Each power vise carries a plate with its type and serial number, readable for the life of the tool. The yearly need is 300.
- It sits on a flat, vertical, blackened steel side. The free area is 40 mm wide and 24.5 mm high
- Two countersunk threads must stay open: centres 16.5 mm either side of the middle and 6 mm below the top edge, 6.8 mm across at the surface
- It must not stand out by more than 2 mm
- No holes may be added to the steel side, which is case-hardened nearby
- Coolant, chips and wiping with rags; 5 to 60 °C
- No load

With no load and no holes allowed, this is a thin plate to be glued on. I take 0.5 mm aluminium 5052-H32, which resists coolant and shows up against blackened steel. A laser cuts it from sheet, so 300 a year need no punch.

The outline is 25 by 13 mm with fully rounded ends. There are no corners for a rag or chip to lift. The round ends also curve away from the two threads: with the plate's middle 13 mm below the top edge, about 2.7 mm stays free between plate and countersink. It stands out by 0.5 mm plus the glue.

A blank plate would miss its main need, and print would wear off under rags and coolant. So type and serial number are engraved in two lines, 2.5 mm high and 0.1 mm deep, which leaves 0.4 mm of metal under them. The longer line is 16.9 mm wide and stays at least 2.4 mm inside the outline. A marking laser engraves each plate before it is glued on, and the serial number is set anew for each.

The part in CadQuery (millimetres):

```python
"""Nameplate, engraved with type and serial number."""

import cadquery as cq

NAME_L = 25
NAME_H = 13
NAME_T = 0.5

LINES = ["TYPE 110", "0001"]  # the vise's size, and its serial number, which is set anew for each plate
LINE_PITCH, PITCH = 4, 2.2  # of the lines and of the characters
TEXT_W, TEXT_H = 1.5, 2.5  # of a character
GROOVE_W, GROOVE_DEPTH = 0.3, 0.1  # of the engraving
STEP_X, STEP_Y = (TEXT_W - GROOVE_W) / 2, (TEXT_H - GROOVE_W) / 2

# The characters need no font: each stroke joins two of nine points, numbered like the keys of a telephone
STROKES = {
    "0": "13 17 39 79", "1": "28", "2": "13 36 46 47 79", "3": "13 39 46 79", "4": "14 39 46",
    "5": "13 14 46 69 79", "6": "13 17 46 69 79", "7": "13 39", "8": "13 17 39 46 79", "9": "13 14 39 46 79",
    "T": "13 28", "Y": "14 36 46 58", "P": "13 17 36 46", "E": "13 17 46 79", " ": "",
}

plate = cq.Workplane("XY").slot2D(NAME_L, NAME_H).extrude(NAME_T)

# engraving
engraving = cq.Sketch()
for row, line in enumerate(LINES):
    for place, character in enumerate(line):
        x, y = (place - (len(line) - 1) / 2) * PITCH, (0.5 - row) * LINE_PITCH
        for start, end in STROKES[character].split():
            (top, left), (bottom, right) = divmod(int(start) - 1, 3), divmod(int(end) - 1, 3)
            engraving = (
                engraving.push([(x + ((left + right) / 2 - 1) * STEP_X, y + (1 - (top + bottom) / 2) * STEP_Y)])
                .rect((right - left) * STEP_X + GROOVE_W, (bottom - top) * STEP_Y + GROOVE_W)
                .reset()
            )
engraving = engraving.clean()

result = plate.faces(">Z").workplane().placeSketch(engraving).cutBlind(-GROOVE_DEPTH)
```
